On an idler shaft in a robot's elbow, a chain sprocket has to be kept from wandering toward the bush that carries the shaft's end. The shaft measures 24.97 mm here. Taking the sprocket's end face as zero, the bush's fixed flange, 35 mm across and lined with PTFE, begins at 6.3 mm. The piece between them turns with the shaft and rubs on that flange; the chains pull square to the shaft, so only slight end thrust arrives. About 0.3 mm of end play should remain. The space is closed. Ten a year.

A plain ring does the job, and turning it from C45 bar gives two square faces in one piece of work. Its length is 6 mm, which leaves the 0.3 mm of play against the bush.

The bore is 25.1 mm, so it slips over the shaft by hand at assembly. I make the outside 33 mm. That gives a wall of nearly 4 mm to rub on, and the ring's edge stays 1 mm inside the flange, so its whole face runs on the lining. Edges are broken by 0.3 mm, so they don't scrape the lining.

CAD program (CadQuery, mm):

```python
"""Idler spacer."""

import cadquery as cq

bore = 25
width = 6

spacer = (
    cq.Workplane("XY")
    .circle((bore + 8) / 2)
    .circle((bore + 0.1) / 2)
    .extrude(width)
    .edges("%CIRCLE")
    .chamfer(0.3)
)

result = spacer
```
